The end of a ball screw must swivel on a pin and must not turn about its own axis. This part joins the two. Distances run from the pin's axis.

- Pin bearing: 10 × 26 × 12 mm, centred in a fork at least 25 mm wide.
- Screw: 12 mm across, with a shoulder at 31.5 and an M8 end, 12 long, pointing at the pin.
- A stop ring, 12.2 to 23 mm in diameter, bears on the part's end round the screw.
- Nearest structure: a flat tube face 22.5 from the pin's axis. The fork swings by up to 80°.
- Loads: 2.45 kN push or pull. At the end stop the ring presses on the part while the screw pulls in its thread, about 8 kN.
- It hangs on a moving leg, so keep it light.
- Twenty a year.

The tube face at 22.5 limits the eye's radius. I take 16.5, which leaves 6 mm to swing and 3.5 mm of metal round the bearing. At 2.45 kN the two sides carry about 21 MPa on average.

A thickness of 16 mm leaves at least 4.5 on each side in the fork. The bearing goes in from one side against a 2 mm shoulder and ends up centred.

The body tapers to an 18 × 16 end, where the stop ring lands. The M8 thread is 14 deep for the screw's 12; at 8 kN it sees about 30 MPa in shear. When the drive pushes with 2.45 kN, the ball nut's 4 mm lead puts about 1.6 N m on the screw, which tends to unscrew it. So the screw is tightened on its shoulder with high-strength thread lock. I choose 7075-T6 for margin in that thread and in the thin ring, at aluminium's weight. The flat shape is milled from plate, then bored and tapped.

CAD program (CadQuery, mm):

```python
"""Rod eye."""

from math import acos, atan2, cos, hypot, sin
import cadquery as cq

CORE = {3: 2.5, 4: 3.3, 5: 4.2, 6: 5, 8: 6.8, 10: 8.5, 12: 10.2}
LEAD_IN = 0.5
EYE_BEARING = (10, 26, 12)
EYE_SEAT = (EYE_BEARING[1] - 0.02, EYE_BEARING[2])  # N7
EYE_R = 16.5
ROD_EYE_W = 16
ROD_EYE_L = 31.5
CORNER_X = 8
CORNER_R = 1


def eye_seat(body, width):
    """The seat of an end bearing, along y, with its shoulder."""
    outer, wide = EYE_SEAT
    mouth = cq.Workplane("XZ", origin=(0, width / 2, 0))
    body = body.cut(mouth.circle(outer / 2).extrude((width + wide) / 2))
    body = body.cut(mouth.circle((round(outer) - 3) / 2).extrude(width))
    # the seat is the second smallest radius on the front face
    return body.faces(">Y").edges(cq.selectors.RadiusNthSelector(1)).chamfer(LEAD_IN)


# direction from the circle centres to the tangent points of the right flank
corner_z = CORNER_R - ROD_EYE_L
lean = (EYE_R - CORNER_R) / hypot(CORNER_X, corner_z)
angle = atan2(corner_z, CORNER_X) + acos(lean)
out_x, out_z = cos(angle), sin(angle)

body = (
    cq.Workplane("XZ")
    .moveTo(-CORNER_X, -ROD_EYE_L)
    .lineTo(CORNER_X, -ROD_EYE_L)
    .tangentArcPoint(
        (CORNER_X + CORNER_R * out_x, corner_z + CORNER_R * out_z), relative=False
    )
    .lineTo(EYE_R * out_x, EYE_R * out_z)
    .threePointArc((0, EYE_R), (-EYE_R * out_x, EYE_R * out_z))
    .lineTo(-CORNER_X - CORNER_R * out_x, corner_z + CORNER_R * out_z)
    .tangentArcPoint((-CORNER_X, -ROD_EYE_L), relative=False)
    .close()
    .extrude(ROD_EYE_W / 2, both=True)
)
body = eye_seat(body, ROD_EYE_W)

foot = cq.Workplane("XY", origin=(0, 0, -ROD_EYE_L))
body = body.cut(foot.circle(CORE[8] / 2).extrude(ROD_EYE_L))
body = body.cut(foot.circle(8 / 2).extrude(14))

result = body
```
